A user turns an M10 × 1.5 steel screw to tip a rocker, and this part joins the two. It sits across the rocker's rear fork: two tines, each 5 mm thick, with a 16 mm gap between them and 16 mm bores in line. The fork is 26 mm over its outer faces. The screw passes through the gap at right angles to the bores.

As the screw turns, your part travels along it by 24 mm and swivels in the fork. It must not turn with the screw. The screw pulls with up to 3 kN and pushes with up to 1.5 kN. Expect dust, and no regular greasing. 150 a year.

A plain cross pin with a thread through its middle does both jobs. The fork keeps it from turning with the screw and lets it swivel; the screw keeps it from sliding out sideways.

Phosphor bronze runs on the steel screw and in the steel fork without seizing when the grease has gone. The pin is turned to 15.95 mm, 0.05 mm under the bores, and is 26 mm long, flush with the fork.

The M10 thread crosses the full diameter. Because the pin is round, the thread is 16 mm long at the middle and 12.5 mm at its sides. Counting only 12.5 mm, 3 kN presses on the flanks with about 16 MPa. In the tines, less the chamfers, it is 3,000 / (2 × 4.5 × 16) = 21 MPa.

The model, in build123d:

```python
"""Trim nut."""

from math import acos, sin, tan
from build123d import *

RUN = 0.05
LEAD = 0.5  # lead-in chamfer
PITCH = {3: 0.5, 4: 0.7, 5: 0.8, 6: 1, 8: 1.25, 10: 1.5, 12: 1.75}
ROCKER_W = 26
NUT_D = 16
TRIM_D = 10


def outline(points, plane=Plane.XY):
    """A face through corners (x, y), (x, y, chamfer) or, for a rounded corner, (x, y, -radius)."""
    corners = []
    for before, here, after in zip(points[-1:] + points[:-1], points, points[1:] + points[:1]):
        p, size = Vector(*here[:2]), here[2] if len(here) > 2 else 0
        a, b = (Vector(*before[:2]) - p).normalized(), (Vector(*after[:2]) - p).normalized()
        half = acos(max(-1, min(1, a.dot(b)))) / 2
        leg = size if size >= 0 else -size / tan(half)
        crown = p + (a + b).normalized() * (size - size / sin(half)) if size < 0 else None
        corners.append((p + a * leg, crown, p + b * leg))
    edges = []
    for (start, crown, end), following in zip(corners, corners[1:] + corners[:1]):
        if (end - start).length > 1e-6:
            edges.append(Edge.make_line(start, end) if crown is None else Edge.make_three_point_arc(start, crown, end))
        if (following[0] - end).length > 1e-6:
            edges.append(Edge.make_line(end, following[0]))
    return plane * Face(Wire(edges))


def half_section(points):
    """The section of a turned piece, through corners (radius, z)."""
    return outline(points, Plane.XZ)


def core_drill(d):
    return round(d - PITCH[d] + 0.01, 1)


def drill_depth(d, thread):
    return thread + 3 * PITCH[d]


class TurnedHole(BasePartObject):
    """A hole that goes down from the current locations, through corners (radius, z)."""

    def __init__(self, points):
        super().__init__(Solid.revolve(half_section([(0, points[0][1]), *points]), 360, Axis.Z), mode=Mode.SUBTRACT)


def tapped_hole(d, thread, through=False):
    core, depth = core_drill(d) / 2, drill_depth(d, thread)
    end = [(0, -thread)] if through else [(core, -thread), (core, -depth), (0, -depth - 0.6 * core)]
    TurnedHole([(d / 2, 0), (d / 2, -thread), *end])


def radial(radius, angle, z=0, x=0):
    """A place on a cylinder about z, with its own z pointing outward."""
    return Pos(x, 0, z) * Rot(0, 0, angle) * Pos(radius, 0, 0) * Rot(0, 90, 0)


with BuildPart() as part:
    revolve(half_section([(0, -ROCKER_W / 2), ((NUT_D - RUN) / 2, -ROCKER_W / 2, LEAD), ((NUT_D - RUN) / 2, ROCKER_W / 2, LEAD), (0, ROCKER_W / 2)]), Axis.Z)
    with Locations(radial(NUT_D / 2, 0)):
        tapped_hole(TRIM_D, NUT_D, through=True)

result = part.part
```
